This is the backbone of a toy helicopter's drive pod, 100,000 a year; z is the mast, with z = 0 at the gear guard below. It holds two 7 x 16 mm motors, shafts down, seated at y = ±12.7, z = 1.2 and removable by hand with their 3.96 mm pinions on, and two brass bushes, 4.2 mm outside and 3 mm long, with flanges on z = 1 and 29.5; a charge socket reaches in to x = 3.9 at y = -18.7 to -11.7, z = 9.5 to 13.1. A lithium pouch cell lies beyond x = -5.7 at y = -11.5 to 16, z = 2.5 to 19.5, and needs 1.3 mm toward the web to swell in. Screws of 1.4 mm enter from a collar on top (y = ±6), the guard (x, y = 3.4, 16.3 and -3.4, -16.3, with 1.4 mm pegs at the opposite x), a board on x = 7.1 (y = ±5.6, z = 5), and covers on x = 7.6 and -8.5 (y, z = -20, 3 and 20, 10.4; on the -8.5 side also -20, 12.5), while a landing pushes up with 50 N at the guard.

Everything hangs on the plane through the mast and both motors, so I put a 1.2 mm web there. The part is moulded in ABS and opens to either side of that web; slides along z form the bores.

- **Motors:** the sockets are bored 6.93 mm for the 7 mm can and slit 1.2 mm wide, so they spring round it. A 0.95 mm finger with a 0.3 mm barb latches over each rim and bends back by hand.
- **Bushes:** a 6 mm column thickens to 7 mm at its ends. Each bush bears on six small ribs, 4.12 mm across, that yield as it is pressed in, which spares the ABS wall from lasting hoop stress.
- **Charge socket:** a 5.6 mm slot opens the motor socket above z = 9. Both ends are cut alike.
- **Landing:** feet at the guard's screws take the 50 N into the web. The peg side is only 2 mm high, which keeps it under the cell as that swells.
- **Screws:** pilots are 1.1 mm.

The part in build123d (millimetres):

```python
"""Main frame."""

import functools
from math import copysign, radians, tan
from build123d import *

PILOT_D = 1.1
BOSS_D = 3.2
PILOT_DEPTH = 3.9
DRAFT, BORE_DRAFT = 1, 0.6
LEAD_IN = 0.3
PRESS, GRIP_L = 0.07, 6  # interference of metal in a moulded seat, and the most of its length that is straight
CRUSH_RIBS, CRUSH_RIB_W, CRUSH, SEAT_CLEAR = 6, 0.2, 0.08, 0.1  # the frame bushes bear on ribs that yield, which spares the ABS wall
MOULDED_PLAY = 0.2
COLLAR_SCREW_Y = 6
MODULE = 0.4
GEAR_TEETH = 56
GEAR_SHIFT = -0.4
PINION_TEETH = 7
PINION_SHIFT = 0.65
MOTOR_Y = MODULE * ((GEAR_TEETH + PINION_TEETH) / 2 + GEAR_SHIFT + PINION_SHIFT)
MOTOR_D = 7
MOTOR_L = 16
BUSH_D = 4.2
BUSH_L = 3
COLUMN_D, COLUMN_FOOT, COLUMN_TOP, COLUMN_BORE, COLUMN_RIB = 6, 1, 29.5, 3.5, (7.4, 1)
BUSH_BOSS_D, BUSH_BOSS_L = 7, 3.2
WEB_T, POST_FOOT = 1.2, 19
SOCKET_D, SOCKET_FOOT, MOTOR_SEAT, SOCKET_TOP, SOCKET_HOLE = 8.8, 0.3, 1.2, 13.5, 4.4
SOCKET_SLOT_W, SOCKET_SLOT_Z, SOCKET_SLIT = 5.6, 9, 1.2  # slit, so that it springs round the motor
LATCH_T, LATCH_BARB, LATCH_GAP, LATCH_LEAD = 0.95, 0.3, 0.25, 1.2  # a finger over each motor's rim
GUARD_SCREW_X, GUARD_SCREW_Y, FOOT_L, FOOT_W, FOOT_H = 3.4, 16.3, 10, 4.4, 4.2
PEG_D = 1.4
PEG_FOOT_H = 2
FRONT_LOW, FRONT_HIGH, REAR = (-20, 3), (-20, 12.5), (20, 10.4)  # cross bosses for the covers (y, z)
SHORT_BOSS_X = 1.5  # clear of the charge plug's grip
BOARD_RIM_X = 7.6
CELL_BOSS_X = 8.5
BOARD_X = 7.1
BOARD_Z = 11
BOARD_SCREWS = ((-5.6, -6), (5.6, -6))
UP = (Align.CENTER, Align.CENTER, Align.MIN)
DOWN = (Align.CENTER, Align.CENTER, Align.MAX)
SLOPE, BORE_SLOPE = tan(radians(DRAFT)), tan(radians(BORE_DRAFT))


def turned(*points, axis=Axis.Z):
    """A solid of revolution from its half section in the XZ plane."""
    with BuildPart() as body:
        with BuildSketch(Plane.XZ):
            Polygon(*points, align=None)
        revolve(axis=axis)
    return body.part


def seat(d, z0, z1):
    """A bore from its mouth at z0 to z1, with a lead-in; a deep one is drafted ahead of the length that grips."""
    way, drafted = (1 if z1 > z0 else -1), abs(z1 - z0) - LEAD_IN - GRIP_L
    r = d / 2 + max(drafted, 0) * BORE_SLOPE
    knee = [(d / 2, z1 - way * GRIP_L)] if drafted > 0 else []
    return turned((0, z0), (r + LEAD_IN / 2, z0), (r, z0 + way * LEAD_IN), *knee, (d / 2, z1), (0, z1))


GUARD_SCREWS = [(GUARD_SCREW_X, GUARD_SCREW_Y), (-GUARD_SCREW_X, -GUARD_SCREW_Y)]
GUARD_PEGS = [(-x, y) for x, y in GUARD_SCREWS]
BOARD_BOSSES = [(y, BOARD_Z + z) for y, z in BOARD_SCREWS]
COLUMN_WAIST = (COLUMN_FOOT + COLUMN_TOP) / 2
LATCH_Y, LATCH_Z = MOTOR_Y - MOTOR_D / 2, MOTOR_SEAT + MOTOR_L + LATCH_GAP


def column_bore(mouth):
    """Ribbed bush seat and tapered bore from one end of the column to its waist."""
    way = 1 if mouth < COLUMN_WAIST else -1
    start, floor = mouth + 2 * way * LEAD_IN, mouth + way * (BUSH_L + 0.2)
    wide = COLUMN_BORE / 2 + abs(COLUMN_WAIST - floor) * BORE_SLOPE
    with BuildPart() as room:
        add(seat(BUSH_D + SEAT_CLEAR, mouth, floor))
        with BuildSketch(Plane.XY.offset(start)):
            with PolarLocations(BUSH_D / 2, CRUSH_RIBS, 180 / CRUSH_RIBS):
                Rectangle(4 * SEAT_CLEAR, CRUSH_RIB_W)
        extrude(amount=floor - start, mode=Mode.SUBTRACT)
        add(seat(BUSH_D - CRUSH, start, floor) & seat(BUSH_D + SEAT_CLEAR, mouth, floor))
        add(turned((0, floor), (wide, floor), (COLUMN_BORE / 2, COLUMN_WAIST), (0, COLUMN_WAIST)))
    return room.part


@functools.cache
def make_main_frame():
    motors = [(0, -MOTOR_Y), (0, MOTOR_Y)]
    posts = [(0, -COLLAR_SCREW_Y), (0, COLLAR_SCREW_Y)]
    cross = [(at, -CELL_BOSS_X) for at in (FRONT_LOW, FRONT_HIGH, REAR)] + [(FRONT_LOW, BOARD_RIM_X), (REAR, BOARD_RIM_X)] + [(at, BOARD_X) for at in BOARD_BOSSES]
    with BuildPart() as frame:
        for places, height in ((GUARD_SCREWS, FOOT_H), (GUARD_PEGS, PEG_FOOT_H)):  # feet for the gear guard
            for x, y in places:
                with BuildSketch(Plane.YZ):
                    with Locations((y + copysign(0.4, y), 0)):
                        Rectangle(FOOT_W, 2 * height)
                extrude(amount=copysign(FOOT_L / 2, x), taper=DRAFT)
        split(bisect_by=Plane.XY)
        with BuildSketch(Plane.YZ):  # web
            low, deck, high = COLUMN_FOOT + 0.5, FRONT_HIGH[1], COLUMN_TOP - 1
            Polygon((FRONT_LOW[0], FRONT_LOW[1]), (-GUARD_SCREW_Y, low), (GUARD_SCREW_Y + 2, low), REAR, (GUARD_SCREW_Y, deck), (COLLAR_SCREW_Y, deck),
                    (COLLAR_SCREW_Y, high), (-COLLAR_SCREW_Y, high), (-COLLAR_SCREW_Y, deck), FRONT_HIGH, align=None)
        extrude(amount=WEB_T / 2, both=True)
        with Locations((0, 0, COLUMN_FOOT)):
            Cylinder(COLUMN_D / 2, COLUMN_TOP - COLUMN_FOOT, align=UP)
            Box(*COLUMN_RIB, COLUMN_TOP - COLUMN_FOOT, align=UP)
        with Locations((0, 0, COLUMN_FOOT), (0, 0, COLUMN_TOP - BUSH_BOSS_L)):
            Cylinder(BUSH_BOSS_D / 2, BUSH_BOSS_L, align=UP)
        with Locations(*[(x, y, POST_FOOT) for x, y in posts]):
            Cylinder(BOSS_D / 2, COLUMN_TOP - POST_FOOT, align=UP)
        with Locations(*[(x, y, SOCKET_FOOT) for x, y in motors]):
            Cylinder(SOCKET_D / 2, SOCKET_TOP - SOCKET_FOOT, align=UP)
        for (y, z), x in cross + [(FRONT_HIGH, SHORT_BOSS_X)]:
            with Locations(Plane((0, y, z), x_dir=(0, 0, 1), z_dir=(x, 0, 0))):
                Cone(BOSS_D / 2 + 0.1, BOSS_D / 2 + 0.1 - abs(x) * SLOPE, abs(x), align=UP)
        for (y, z), x in cross:
            with Locations(Plane((x, y, z), z_dir=(x, 0, 0))):
                Cylinder(PILOT_D / 2, PILOT_DEPTH, align=DOWN, mode=Mode.SUBTRACT)
        add([column_bore(COLUMN_FOOT), column_bore(COLUMN_TOP)], mode=Mode.SUBTRACT)
        with Locations(*motors):
            add(seat(MOTOR_D - PRESS, SOCKET_TOP, MOTOR_SEAT), mode=Mode.SUBTRACT)
            Cylinder(SOCKET_HOLE / 2, MOTOR_SEAT, align=UP, mode=Mode.SUBTRACT)
            Box(SOCKET_D, SOCKET_SLIT, SOCKET_TOP, align=(Align.MIN, Align.CENTER, Align.MIN), mode=Mode.SUBTRACT)
        with Locations(*[(0, y, SOCKET_SLOT_Z) for _, y in motors]):  # room for the charge socket, alike at both ends
            Box(SOCKET_D, SOCKET_SLOT_W, SOCKET_TOP, align=(Align.MIN, Align.CENTER, Align.MIN), mode=Mode.SUBTRACT)
        with Locations(*[(0, side * (LATCH_Y + MOTOR_D / 4), SOCKET_FOOT) for side in (1, -1)]):  # grooves, through which the mould reaches under the barbs
            Box(WEB_T, MOTOR_D / 2, SOCKET_TOP, align=UP, mode=Mode.SUBTRACT)
        with BuildSketch(Plane.YZ):  # motor latches
            tip, back, top = LATCH_Y + LATCH_BARB, LATCH_Y - LATCH_T, LATCH_Z + LATCH_LEAD
            Polygon((LATCH_Y, SOCKET_SLOT_Z), (LATCH_Y, LATCH_Z), (tip, LATCH_Z), (tip, LATCH_Z + LATCH_BARB), (LATCH_Y - 0.2, top), (back, top), (back, SOCKET_SLOT_Z), align=None)
            mirror(about=Plane.YZ)
        extrude(amount=WEB_T / 2, both=True)
        with Locations(*[(x, y, COLUMN_TOP) for x, y in posts]):
            Cylinder(PILOT_D / 2, PILOT_DEPTH, align=DOWN, mode=Mode.SUBTRACT)
        with Locations(*GUARD_SCREWS):
            Cylinder(PILOT_D / 2, FOOT_H, align=UP, mode=Mode.SUBTRACT)
        with Locations(*GUARD_PEGS):
            Cylinder((PEG_D + MOULDED_PLAY) / 2, PEG_FOOT_H, align=UP, mode=Mode.SUBTRACT)
    return frame.part


result = make_main_frame()
```
